Cranking a winch turns this pinion, which drives the gear on the rope drum. Sizes along the shaft are x, from the frame's mid-width toward the crank.

1. Mesh with a 40-tooth gear, module 3, 20°, profile shift −0.3, at 81 mm centres. The gear fills x 30 to 38.
2. Sit on a 15.815 mm shaft with a 3/16 in cross hole at x 24, and pass 55 Nm to it through a pin 25.4 mm long.
3. Clear the shaft's bush, 22.3 mm outside, which reaches in from the wall to x 33.9. The wall's face is at x 41.6.
4. Clear the drum's flange, which comes within 15.8 mm of the shaft's axis up to x 27.
5. Last with brushed-on grease, outdoors.

The yearly number is 3,000.

At 81 mm centres the mate leaves 14 teeth. Unshifted, so few would be undercut. A shift of +0.3 prevents that, since 14 teeth need about 0.18, and it suits the gear's −0.3.

The teeth run from x 29.5 to 38.5, 0.5 mm past the gear on each side. The bush's end lies in that same stretch, so the outer face has a recess 23 mm wide and 5.7 mm deep. It clears the bush's end by 1.1 mm and leaves 6.6 mm of steel under the tooth roots.

The pin needs a hub beside the teeth. At 27 mm diameter and 11 mm long, it clears the drum's flange by 2.3 mm and covers the whole pin. Being smaller than the 36.3 mm root circle, it also lets the hob run out. The pin presses on the hub with about 120 MPa at 55 Nm.

C45 is turned, hobbed and induction-hardened on the teeth, because the grease film will be thin. A 0.8 mm fillet eases the step to the hub.

The part in CadQuery (millimetres):

```python
"""Pinion. z runs along the shaft toward the crank, from the hub's free end at x 18.5."""

from math import acos, cos, degrees, pi, radians, sin, tan
import cadquery as cq

IN = 25.4
MODULE = 3
PINION_TEETH = 14
SHIFT = 0.3
BACKLASH = 0.25
PRESSURE_ANGLE = 20
PINION_HUB_D = 27
PINION_HUB_L = 11
PINION_FACE = 9
PINION_FILLET = 0.8
PINION_RECESS_D, PINION_RECESS = 23, 5.7  # the end of the bush lies in it
BORE = 5 / 8 * IN
PIN_D = 3 / 16 * IN


def polar(r, angle):
    return r * cos(radians(angle)), r * sin(radians(angle))


def tip_radius(teeth, shift):
    return MODULE * (teeth / 2 + 1 + shift)


def gear_outline(workplane, teeth, shift):
    """Involute teeth, the first one on +x."""
    alpha, pitch, tip = radians(PRESSURE_ANGLE), MODULE * teeth / 2, tip_radius(teeth, shift)
    base, root = pitch * cos(alpha), tip - 2.25 * MODULE
    half = (MODULE * (pi / 2 + 2 * shift * tan(alpha)) - BACKLASH) / (2 * pitch) + tan(alpha) - alpha
    flank = [(r, degrees(half - tan(acos(base / r)) + acos(base / r))) for r in (base + (tip - base) * (k / 5) ** 2 for k in range(6))]
    foot = flank[0][1]
    outline = workplane.moveTo(*polar(root, -foot))
    for middle in (360 / teeth * k for k in range(teeth)):
        rising = [polar(r, middle - a) for r, a in flank]
        falling = [polar(r, middle + a) for r, a in reversed(flank)]
        outline = (
            outline.lineTo(*rising[0])
            .spline(rising[1:], includeCurrent=True)
            .threePointArc(polar(tip, middle), falling[0])
            .spline(falling[1:], includeCurrent=True)
            .lineTo(*polar(root, middle + foot))
            .threePointArc(polar(root, middle + 180 / teeth), polar(root, middle + 360 / teeth - foot))
        )
    return outline.close()


hub = cq.Workplane("XY").circle(PINION_HUB_D / 2).extrude(PINION_HUB_L)

pinion = (
    gear_outline(cq.Workplane("XY", origin=(0, 0, PINION_HUB_L)), PINION_TEETH, SHIFT)
    .extrude(PINION_FACE)
    .union(hub)
    .faces(">Z")
    .workplane(origin=(0, 0, PINION_HUB_L + PINION_FACE))
    .cboreHole(BORE, PINION_RECESS_D, PINION_RECESS)
)

# the hub's corner under the teeth and the corner of the recess's floor
pinion = (
    pinion.edges("%CIRCLE")
    .edges(cq.selectors.BoxSelector((-1, -1, PINION_HUB_L - 1), (1, 1, PINION_HUB_L + PINION_FACE - 1)))
    .filter(lambda e: e.radius() > PINION_RECESS_D / 2 - 0.1)
    .fillet(PINION_FILLET)
)

pin_hole = (
    cq.Workplane("XZ", origin=(0, 0, PINION_HUB_L / 2))
    .circle(PIN_D / 2)
    .extrude(PINION_HUB_D, both=True)
)

result = pinion.cut(pin_hole)
```
